- One of two long members of a floor-standing bed on which two carriages travel.
- Datum: mid-length, on the beam's centreline; x along, y outward.
- On top: rail seats 70 wide, centred, their undersides 130 above the floor. Floor plates 20 thick lie below.
- End plates at x = ±2,850. Feet on the outer side at x = ±400, ±1,200, ±2,000 and ±2,790.
- Carriage shields pass 60 outboard of the centreline.
- Inner side, on the front member only: limit switches at x = ±250, ±310 and ±2,250, each on two M5 screws 88 and 108 above the floor.
- At x = 0: an M16 × 1.5 panel socket outside; inside, an 8 mm lead in a grommet for a 14 mm hole.
- Load from one carriage: 2.5 kN down, plus 5.2 kN up and down at points 290 apart.
- Dry shop with weld spatter; 40 a year.

The beam has to stay straight between feet up to 800 mm apart and give flat sides to weld to. A cold-formed square tube in S235, 100 × 100 × 5, does both and needs only a saw cut at 5,700 mm. Under 2.5 kN at mid-span it sinks 2,500 × 800³ / (48 × 210,000 × 2.71 million) = 0.05 mm. With the carriage's tipping load added, stress is about 22 MPa.

It is 100 mm high, so 10 mm stays free over the floor plates, and its outer face clears the shields by 10 mm.

The twelve M5 switch holes and the socket's thread go straight through the 5 mm wall. They are drilled after welding, so weld shrinkage doesn't move them. The pattern is the same to both sides of the middle, so one beam, turned half round, serves either side of the bed.

The model, in CadQuery:

```python
"""Main beam."""

import cadquery as cq

MAIN = 2850  # half the main bed
BEAM = 100
BEAM_WALL = 5
BED_Z = 30
SWITCH_SHORT = 600
SWITCH_Z = (88, 108)
SWITCH_X = {"end": 250, "slow": 310}  # on the main bed they trip 8 and 68 before two empty fixtures meet


def box_tube(w, h, wall, length):
    """Cold-formed hollow section, EN 10219."""
    outside = cq.Workplane("XY").box(length, w, h).edges("|X").fillet(2 * wall)
    inside = cq.Workplane("XY").box(length, w - 2 * wall, h - 2 * wall).edges("|X").fillet(wall)
    return outside.cut(inside)


switch_places = {**SWITCH_X, "far": MAIN - SWITCH_SHORT}
switch_holes = [
    (s * x, z - BED_Z - BEAM / 2)
    for s in (-1, 1)
    for x in switch_places.values()
    for z in SWITCH_Z
]

front = cq.Workplane("XZ", origin=(0, -BEAM / 2, 0))
back = cq.Workplane("ZX", origin=(0, BEAM / 2, 0))

result = (
    box_tube(BEAM, BEAM, BEAM_WALL, 2 * MAIN)
    .copyWorkplane(front)
    .pushPoints(switch_holes)
    .hole(5, BEAM_WALL)
    .copyWorkplane(back)
    .pushPoints([(0, 0)])
    .hole(16, BEAM_WALL)  # pedal socket
    .copyWorkplane(front)
    .pushPoints([(0, 0)])
    .hole(14, BEAM_WALL)
)
```
